A tension spring draws the sliding blade of a rebar bender back after each bend, and this lug holds the spring's fixed end on the backstop, a 20 mm plate of structural steel. Taking the plate's top edge, rear face and left end as datum, the spring's line runs 9 mm above, 9 mm behind and parallel to the plate, and its hook of 1.2 mm wire takes hold 11 mm from the left end, pulling to the right with 8 to 42 N. A strip slides along the plate's top edge, so nothing may reach forward of the rear face above it; the place is dusty, and 800 lugs are needed a year.

The spring runs above and behind the plate, so its fixed end needs a small bracket that stands out from the rear face and rises past the top edge. I cut it by laser from 3 mm S235 and weld it on by one edge.

It is 15 mm wide and 30 mm high. The lower 15 mm of the edge lies against the plate for the weld; the rest rises behind the sliding strip without reaching over it. The hook's hole is 4 mm wide, with 4 mm of metal left above and beside it.

The pull bends the lug across its thin direction. At the plate's top edge that gives 42 N x 9 mm / (15 x 3²/6) = 17 MPa, which is little for S235. The three free corners are rounded to 3 mm, the one at the foot of the weld to 1 mm. The lug is painted together with the backstop.

The part in build123d (millimetres):

```python
"""Spring lug. The spring hooks into its hole; its edge x = 0 is welded to the backstop plate's rear face.
y = 0 is the spring's line, 9 above the plate's top edge; z runs to the right, from 8 off the plate's left end."""

from build123d import *

SPINDLE_Y = 10
PIN_D = 30
BAR_GAP = 23
BLADE_Y = SPINDLE_Y + PIN_D / 2 + BAR_GAP
SLIDE_T = 16
BACK_T = 20
BACK_Y = BLADE_Y + SLIDE_T
SPRING_Y = BACK_Y + BACK_T + 9
SPRING_LUG = (15, 24, 6, 3)


def outline(points, radius=0):
    """A face with these corners, each rounded by its third number or else by radius."""
    face = Face(Wire.make_polygon([(*p[:2], 0) for p in points]))
    face = face if face.normal_at().Z > 0 else Face(Wire.make_polygon([(*p[:2], 0) for p in reversed(points)]))
    radii = {p[:2]: (*p, radius)[2] for p in points}
    for r in sorted(set(radii.values()) - {0}):
        face = face.fillet_2d(r, [face.vertices().sort_by_distance(p)[0] for p in radii if radii[p] == r])
    return face


width, below, above, t = SPRING_LUG
with BuildPart() as part:
    extrude(outline([(0, -below), (width, -below, 3), (width, above, 3), (0, above, 3)], 1), t)
    with Locations((SPRING_Y - BACK_Y - BACK_T, 0)):
        Hole(4 / 2)

result = part.part
```
